Two 5.2 kg batteries lie end to end in a 490 × 90 mm tray under the shelf of a flying backpack, and this piece closes the tray at the rear and hangs it from the shelf. Taking the tray's middle, the batteries' rear face and the shelf's underside as zero, the batteries stand on a 1.5 mm floor whose top is 113 mm down and whose front part ends 10 mm ahead of that face, and the shelf reaches 32 mm behind it, with M5 screws 21 mm behind at 179, 200 and 232 mm to each side and an oval grommet for a 30.5 × 14.5 mm hole, 17 mm behind at 131 mm. Plugs enter from the rear 57 mm down, 26 mm thick at 41 and 221 mm to each side and 12 mm thick at 131 mm; ten trays a year work outdoors, and our brake can't fold a channel deeper than it is wide.

The tray is deeper than our brake can close, so this half is a Z that the brake can fold openly: a short floor leg forward, the wall, and a lip to the rear. It is 1.5 mm 5052, which bends at a radius of 1.5 mm and welds well.

The wall stands 1 mm behind the batteries, so that they slide past it. The floor leg is 12.5 mm from the wall's outer face, just up to the front part's edge, where the two are TIG-welded and dressed flush. The lip ends 32 mm behind the batteries, under the shelf, and takes six screws in 5.5 mm holes.

Plug holes are 28 mm for the 26 mm plugs and 16 mm for the 12 mm ones, so every plug can be pulled with the battery in place. The lip repeats the shelf's cable slots, and one grommet lines both sheets.

CAD program (FreeCAD, mm):

```python
"""Tray back.

x = 0 is the tray's middle, y points to the rear and z up. The batteries' rear face is at y = 24, the shelf's underside at z = -278.
This part is what lies behind y = 14.
"""

import FreeCAD as App
import Part
from FreeCAD import Vector

SIDES = (1, -1)  # left, right
SHELF_Z = -274
SHELF_T, TRAY_T, TRAY_X, TRAY_REAR = 4, 1.5, 245, 25
TRAY_JOINT = 14  # the tray is deeper than a brake can fold it, so it is TIG-welded along its floor
SHELF_REAR = 56
TRAY_SCREW_X, ARMREST_SCREW_XS, TRAY_SCREW_Y = 179, (200, 232), 45
MODULE = (228, 112, 88)  # long, high, deep
MODULE_X, LOWER_Z = 131, SHELF_Z - SHELF_T - 1 - MODULE[1] / 2
MODULE_Z = LOWER_Z - MODULE[1] / 2
POLE_X = 90
PLUG_D = 26
BUS_PLUG = (10, 8, 12)
LEAD_Y, LANE, SHELF_GROMMET = 41, 8, (11.5, 14.5, 17)  # the lower modules' leads pass the shelf; bore, hole and flange across
CLEAR = {3: 3.4, 4: 4.5, 5: 5.5, 6: 6.6, 8: 9}
Y = Vector(0, 1, 0)


def slot(x, y, z, reach, width, height):
    """An upright slot-shaped solid along x, its end centres at x - reach and x + reach."""
    r = width / 2
    a, b = x - reach, x + reach
    wire = Part.Wire([
        Part.LineSegment(Vector(a, y - r, z), Vector(b, y - r, z)).toShape(),
        Part.Arc(Vector(b, y - r, z), Vector(b + r, y, z), Vector(b, y + r, z)).toShape(),
        Part.LineSegment(Vector(b, y + r, z), Vector(a, y + r, z)).toShape(),
        Part.Arc(Vector(a, y + r, z), Vector(a - r, y, z), Vector(a, y - r, z)).toShape(),
    ])
    return Part.Face(wire).extrude(Vector(0, 0, height))


def mirrored(spots):
    return [(s * x, *rest) for s in SIDES for x, *rest in spots]


TRAY_SCREWS = [(TRAY_SCREW_X, TRAY_SCREW_Y)]
REST_SCREWS = [(x, TRAY_SCREW_Y) for x in ARMREST_SCREW_XS]


def lead_holes():
    """They lie behind the tray, clear of the modules' way."""
    return [slot(s * MODULE_X, LEAD_Y, top - TRAY_T, LANE, SHELF_GROMMET[1], 2 * TRAY_T) for s in SIDES]


# middle of the sheet
top, low = SHELF_Z - SHELF_T - TRAY_T / 2, MODULE_Z - TRAY_T / 2
rear = TRAY_REAR + TRAY_T / 2
half = TRAY_T / 2

section = [
    (TRAY_JOINT, low - half),
    (rear + half, low - half),
    (rear + half, top - half),
    (SHELF_REAR, top - half),
    (SHELF_REAR, top + half),
    (rear - half, top + half),
    (rear - half, low + half),
    (TRAY_JOINT, low + half),
]
points = [Vector(-TRAY_X, y, z) for y, z in section]
tray = Part.Face(Part.makePolygon(points + points[:1])).extrude(Vector(2 * TRAY_X, 0, 0))

# bends: inner radius TRAY_T, outer radius 2 * TRAY_T
inner = [Vector(0, rear - half, low + half), Vector(0, rear + half, top - half)]
outer = [Vector(0, rear + half, low - half), Vector(0, rear - half, top + half)]
for radius, corners in ((TRAY_T, inner), (2 * TRAY_T, outer)):
    edges = [e for e in tray.Edges if any(e.CenterOfMass.distanceToPoint(p) < 0.01 for p in corners)]
    tray = tray.makeFillet(radius, edges)

holes = lead_holes()
for x, y in mirrored(TRAY_SCREWS + REST_SCREWS):
    holes.append(Part.makeCylinder(CLEAR[5] / 2, 2 * TRAY_T, Vector(x, y, top - TRAY_T)))
for u, d in ((-POLE_X, PLUG_D + 2), (0, BUS_PLUG[0] + 6), (POLE_X, PLUG_D + 2)):
    for x, z in mirrored([(MODULE_X + u, LOWER_Z)]):
        holes.append(Part.makeCylinder(d / 2, 2 * TRAY_T, Vector(x, rear - TRAY_T, z), Y))

result = tray.cut(holes).removeSplitter()
Part.show(result)
```
